Under the upper run of a carton conveyor's belt lies this part, on which the belt slides. It fits between two side plates 484 mm apart, and its top is at 638 mm over the floor. The two rollers, 108 mm in diameter, have their axes 1,694 mm apart, at 584 mm. M6 screws come through each side plate, 576 mm up, at 95, 170, 272, 374, 476, 578, 685, 765, 884, 1,088, 1,170, 1,292, 1,496 and 1,600 mm from the entry roller's axis, and 612 mm up at 95, 1,170 and 1,600 mm; they can't be held from inside once the belt is on. A guard hangs beneath it at each roller, on two M6 studs 125 mm from the roller's axis, 126 and 406 mm from the near side plate. Two cartons of 200 N, 360 × 276 mm, may stand on it. The hall is wiped damp; 60 are needed a year.

A pan turned upside down gives a smooth top and two walls to screw to, from one laser-cut sheet of 304, 3 mm thick. The bends lie along the edges, away from the belt.

The walls are 80 mm deep, enough for both rows of screws. Each has seventeen 8.7 mm holes for clinch nuts, so every screw goes in from outside. Four 6 mm holes in the top take pressed studs for the guards.

The bed is 1,566 mm long and ends 64 mm short of each roller's axis, which is 10 mm clear of the roller at its widest.

If only the strip under a carton carried it across the width, the stress would be 17,300 / 540 = 32 MPa and the sag 2.6 mm. The sheet on either side helps, so the true sag is less, and no cross ribs are needed.

The model, in FreeCAD:

```python
"""Carton bed.

x = 0 lies 750 mm past the entry roller's axis, toward the other roller; y = 0 is midway between the side plates, with the near one at -y; z = 0 is the floor.
"""

import math

import FreeCAD as App
import Part
from FreeCAD import Vector

CLINCH_HOLE = 8.7


def both_sides(*points):
    return [(x, side * y) for x, y in points for side in (-1, 1)]


CARTON_Y, CARTON_WIDTH = 485, 490
CARTON_TOP = 638  # of the slider bed
CARTON_ROLLER_Y = 509
CARTON_TAIL, CARTON_DRIVE = -750, 944  # x of the rollers
SIDE_T = 3
CARTON_SPLIT = -25
CARTON_BED_X = (-686, 880)
CARTON_BED_H = 80
CARTON_SCREW_Z, CARTON_SCREWS = 576, [-580 + 102 * k for k in (0, 1, 2, 3, 4, 7, 9, 11, 13)]
SPLICE_SCREWS = [(CARTON_SPLIT + dx, CARTON_SCREW_Z) for dx in (-40, 40)]
NIP_WALL, NIP_END, NIP_STUD_Y = 100, 150, 140  # the guards inside the belt: their cheeks' wall and flange from the roller
POSTS_X = (-655, 420, 850)
POST_BOLT_Z = (CARTON_SCREW_Z, 612)


def nip_slots():
    """From a guard's roller."""
    return both_sides(((NIP_WALL + NIP_END) / 2, NIP_STUD_Y))


def nip_studs():
    return [(x + inward * dx, CARTON_ROLLER_Y + dy)
            for x, inward in ((CARTON_TAIL, 1), (CARTON_DRIVE, -1)) for dx, dy in nip_slots()]


POST_BOLTS = [(x, z) for x in POSTS_X for z in POST_BOLT_Z]
CARTON_BED_SCREWS = [(x, CARTON_SCREW_Z) for x in CARTON_SCREWS]
CARTON_BED_HOLES = CARTON_BED_SCREWS + POST_BOLTS + SPLICE_SCREWS


def arch(x, half, z0, z1, radius):
    """Up one side, across the top and down the other side, with rounded corners."""
    k = radius * (1 - math.sqrt(0.5))
    a, b = Vector(x, half, z0), Vector(x, half, z1 - radius)
    c, d = Vector(x, half - radius, z1), Vector(x, radius - half, z1)
    e, f = Vector(x, -half, z1 - radius), Vector(x, -half, z0)
    return [
        Part.LineSegment(a, b).toShape(),
        Part.Arc(b, Vector(x, half - k, z1 - k), c).toShape(),
        Part.LineSegment(c, d).toShape(),
        Part.Arc(d, Vector(x, k - half, z1 - k), e).toShape(),
        Part.LineSegment(e, f).toShape(),
    ]


def trough(xs, zs):
    """The section of a pan that lies upside down between the side plates, about y = 0."""
    x = xs[0]
    half = CARTON_WIDTH / 2 - SIDE_T
    outside = arch(x, half, zs[0], zs[1], 2 * SIDE_T)
    inside = arch(x, half - SIDE_T, zs[0], zs[1] - SIDE_T, SIDE_T)
    near, far = [Part.LineSegment(Vector(x, side * half, zs[0]),
                                  Vector(x, side * (half - SIDE_T), zs[0])).toShape() for side in (-1, 1)]
    return Part.Face(Part.Wire(outside + [near] + inside[::-1] + [far]))


xs = CARTON_BED_X
depth = CARTON_BED_H
d = CLINCH_HOLE
holes = CARTON_BED_HOLES

bed = trough(xs, (CARTON_TOP - depth, CARTON_TOP)).extrude(Vector(xs[1] - xs[0], 0, 0))
drills = [Part.makeCylinder(d / 2, CARTON_WIDTH, Vector(x, -CARTON_WIDTH / 2, z), Vector(0, 1, 0))
          for x, z in holes]
drills += [Part.makeCylinder(6 / 2, SIDE_T, Vector(x, y - CARTON_Y, CARTON_TOP - SIDE_T))
           for x, y in nip_studs()]

result = bed.cut(drills)
Part.show(result)
```
